- Passes the pull of one M3 countersunk screw to a pinion, which is thereby clamped along a motor shaft.
- Datum: the pinion's free face. A recess in it is 14 mm across and 2.5 mm deep, and its floor is the seat.
- The pinion's bore is 8 mm, with a 0.3 mm chamfer at that floor. The shaft ends 2.8 mm below the face and must not be touched.
- Screw head: 90°, 6.72 mm across.
- Neither washer nor screw may stand out of the pinion's face.
- It runs in gear grease at 6000 rpm. 3,000 are needed a year.

The screw head alone is smaller than the 8 mm bore, so it would pull into the hole. The washer bridges it.

It is 12 mm across. That leaves 1 mm of room in the recess and, inside the chamfers, a ring about 1.5 mm wide on the floor. It rests there, 0.3 mm clear of the shaft's end, so the full pull goes into the pinion.

At 2.3 mm thick, its top stays 0.2 mm below the pinion's face. The countersink opens to the head's full 6.72 mm, so the screw ends flush. It runs down to a 3.4 mm hole after 1.66 mm and leaves 0.64 mm of straight bore.

A plain round part with a countersink is quickest turned from free-cutting bar. It is blackened, and the grease does the rest against rust.

CAD program (CadQuery, mm):

```python
"""Pinion washer. Its countersunk face is at z = 0, 0.2 mm below the pinion's free face; z runs into the recess, to the seat at z = 2.3."""

import cadquery as cq

WASHER_D, WASHER_T = 12, 2.3
END_HOLE = 3.4
END_HEAD_D = 6.72

washer = (
    cq.Workplane("XY")
    .circle(WASHER_D / 2)
    .extrude(WASHER_T)
    .edges("%CIRCLE")
    .chamfer(0.2)
    .faces("<Z")
    .workplane()
    .cskHole(END_HOLE, END_HEAD_D, 90)
)

result = washer
```
